The metal shell of a motor's power connector must be earthed through the connector's own earth contact. A plastic insert holds that contact inside the shell, and this small part bridges the space between them.

Given, with depths from the insert's rear face:
- earth contact: a round brass body, 2.6 mm across, bare from 3.5 to 8.7 mm deep, its axis 5.7 mm from the insert's;
- shell: bare zinc bore, 18.5 mm across, on the insert's axis;
- between them: a slot in the insert, 3.2 mm wide and 8.6 mm deep, open at the rear.

It goes in by hand from the rear before the insert enters the shell, with no solder or screw. It must keep pressing on both sides through vibration and heat for the motor's life. One per motor, 4,000 a year.

The space to bridge is √(18.5² − 3²)/2 − 5.7 − 1.3 = 2.1 mm for a strip 3 mm wide. A hairpin fills it: one leg rests on the contact, the other on the shell, and each pushes the other outwards.

Phosphor bronze conducts well and stays springy; tin keeps the touching faces from tarnishing. The strip is 0.3 mm thick and bent once, so it needs no special blanking tool.

The legs stand 0.5 mm further apart when free. Each then bends 0.25 mm over about 7.2 mm, which gives up to 3 × 110,000 × 0.00675 × 0.25/7.2³ = 1.5 N at the tip and about 240 MPa at the root, within reach of hard strip.

It is 8.3 mm long, so its tips press on the contact's bare body just before the slot ends. The closed bend stays at the rear, where a finger pushes it in. The slot's sides keep it upright.

CAD program (build123d, mm):

```python
"""Earth spring. Drawn as it sits; free, its legs stand 0.5 further apart."""

import math
from build123d import *

INSERT_D = 18.5
CLIP_W, CLIP_T, CLIP_FROM, CLIP_TO = 3, 0.3, 0.1, 8.4  # a hairpin spring joins the earth contact to its shell
BIG_PIN_R = 5.7
BIG_PIN = (2, 2.6)
CLIP_SPAN = math.sqrt(INSERT_D**2 - CLIP_W**2) / 2 - BIG_PIN_R - BIG_PIN[1] / 2  # from the earth contact to the shell's bore

r = CLIP_SPAN / 2
with BuildPart() as spring:
    with BuildSketch(Plane.XZ):
        with Locations((0, CLIP_FROM + CLIP_TO)):
            SlotOverall(2 * CLIP_TO, 2 * r, rotation=90)
            SlotOverall(2 * (CLIP_TO - CLIP_T), 2 * (r - CLIP_T), rotation=90, mode=Mode.SUBTRACT)
        Rectangle(4 * r, CLIP_TO, align=(Align.CENTER, Align.MIN), mode=Mode.INTERSECT)
    extrude(amount=CLIP_W / 2, both=True)

result = spring.part
```
